Inside a steel box rail, 24 mm wide and 74 mm high in the clear, two brake levers 1,418 mm apart must turn together, so that one pedal locks the wheels at both ends of a hospital table. Each lever turns on a shaft 18 mm above the rail's middle, carries a 6 mm cross pin 35 mm from that shaft, swings 22 degrees to each side of straight down, and leaves 11.5 mm between its face and the rail's wall for the part that joins them. That part pushes as well as pulls, with up to 850 N, in a dry place nobody sees; 80 are needed a year, two to a table, and both must be of one length.

The push decides the section, because a long thin bar buckles before it tears. I take mild steel flat bar, 12 mm high and 10 mm thick. Hinged at both ends, it buckles sideways at pi² x 210,000 x 1,000 / 1,418² = 1,030 N, above the 850 N asked. At 8 mm thick it would give way at about 530 N. Ten millimetres also fits the 11.5 mm slot, with 1.5 mm to share between lever and wall.

The bar is sawn to 1,432 mm, which leaves 7 mm beyond each hole's centre. The holes are 6.2 mm, an easy running fit on the 6 mm pins. Only their distance matters, since it keeps both ends locking at the same pedal angle, so both are drilled in one jig. Zinc plating is enough inside a closed rail.

The model, in build123d:

```python
"""Long brake link."""

import math
from build123d import *

STUB_Y = 37
HEAD_Y = 1455
X = Vector(1, 0, 0)
Y = Vector(0, 1, 0)
ADD = Mode.ADD
CUT = Mode.SUBTRACT
THROUGH = 2000


def drawn(path):
    """A face from rows of (start, middle, end) of arcs, joined by straight lines; a sharp corner is a row of one point."""
    with BuildSketch() as sketch:
        with BuildLine():
            for row, after in zip(path, path[1:] + path[:1]):
                if len(row) == 3:
                    ThreePointArc(*row)
                if (row[-1] - after[0]).length > 1e-6:
                    Line(row[-1], after[0])
        make_face()
    return sketch.sketch


def outline(*corners):
    """A polygon through (u, v) or, with a rounded corner, (u, v, radius)."""
    points, path = [Vector(c[0], c[1]) for c in corners], []
    for k, (corner, point) in enumerate(zip(corners, points)):
        if len(corner) < 3 or not corner[2]:
            path.append((point,))
            continue
        a, b = (points[k - 1] - point).normalized(), (points[(k + 1) % len(points)] - point).normalized()
        half = math.acos(a.dot(b)) / 2
        reach, rise = corner[2] / math.tan(half), corner[2] / math.sin(half) - corner[2]
        path.append((point + a * reach, point + (a + b).normalized() * rise, point + b * reach))
    return drawn(path)


def rect(u0, u1, v0, v1, r=0):
    return outline((u0, v0, r), (u1, v0, r), (u1, v1, r), (u0, v1, r))


def oblong(w, h, r=0):
    return rect(-w / 2, w / 2, -h / 2, h / 2, r)


def disc(d, u=0, v=0):
    with BuildSketch() as sketch:
        with Locations((u, v)):
            Circle(d / 2)
    return sketch.sketch


def front(sketch, y0, y1, mode=ADD):
    """Extrudes an (x, z) sketch along the table."""
    extrude(Plane.XZ.offset(-y0) * sketch, y1 - y0, dir=Y, mode=mode)


def rod(at, way, d, length, mode=ADD):
    extrude(Plane(at, z_dir=way) * disc(d), length, dir=way, mode=mode)


def cross_holes(d, *places):
    """Through holes along x."""
    for y, z in places:
        rod((-THROUGH / 2, y, z), X, d, THROUGH, CUT)


span = HEAD_Y - STUB_Y

with BuildPart() as part:
    front(oblong(10, 12), -7, span + 7)
    cross_holes(6.2, (0, 0), (span, 0))

result = part.part
```
